- This piece ends a runway tube on a bridge saw. It holds the end frame of the bellows over the rail, and the rod that the bellows hang from.
- Datum: underside of the runway, on its centre line.
- The runway tube is 200 mm wide and 120 mm high. The piece sits against its open end.
- The bellows frame goes round the tube. It is 268 mm wide, reaches from 10 to 295 mm high, and has M6 threads 119 mm each side of centre at 40 and 240 mm.
- The rod is 12 mm thick and 3.76 m long, at 263 mm. It is pulled to 1.5 kN, towards the other end, to limit the sag under its own weight to about 10 mm.
- Splashed with water and slurry.
- 100 a year.

Rod tension decides the thickness. The rod pulls 143 mm above the top of the runway, so the plate bends there with 1.5 kN x 143 mm = 0.21 kN m. Across 270 mm of 10 mm plate that is 48 MPa; 5 mm plate would see four times as much.

The outline, 270 x 295 mm, backs the bellows frame and closes the tube's end. Corners are rounded to 15 mm, so the tips of the frame's two square top corners stand 5.5 mm past the plate; the frame is 24 mm wide, and no gap opens there. Four 6.6 mm holes take the frame's screws and one of 13.5 mm passes the rod, whose nut bears on the outer face.

It is flat S235, so laser cutting gives the outline, and the holes are drilled. It is welded to the runway and painted with it. The plate is symmetrical, so the same piece fits all four ends.

The model, in FreeCAD:

```python
"""Runway end."""

import FreeCAD as App
import Part
from FreeCAD import Vector

REAR = Vector(0, 1, 0)
FRONT = Vector(0, -1, 0)
SIDES = (1, -1)
RUNWAY_Z = 1860
TIE_ROD = 12
Y_ROD_Z = 2123
CLEARANCE = {3: 3.4, 5: 5.5, 6: 6.6, 8: 9, 10: 11, 12: 13.5, 16: 17.5}


def holes(points, way, d, depth):
    return [Part.makeCylinder(d / 2, depth, p, way) for p in points]


grip = 10
Y_BELLOWS_SCREWS = [Vector(s * 119, -grip, z) for s in SIDES for z in (40, 240)]

plate = Part.makeBox(270, grip, 295, Vector(-135, -grip, 0))
corners = [e for e in plate.Edges if abs(e.Length - grip) < 1e-6]
plate = plate.makeFillet(15, corners)
plate = plate.cut(holes(Y_BELLOWS_SCREWS, REAR, CLEARANCE[6], grip))
plate = plate.cut(holes([Vector(0, 0, Y_ROD_Z - RUNWAY_Z)], FRONT, CLEARANCE[TIE_ROD], grip))

result = plate
Part.show(result)
```
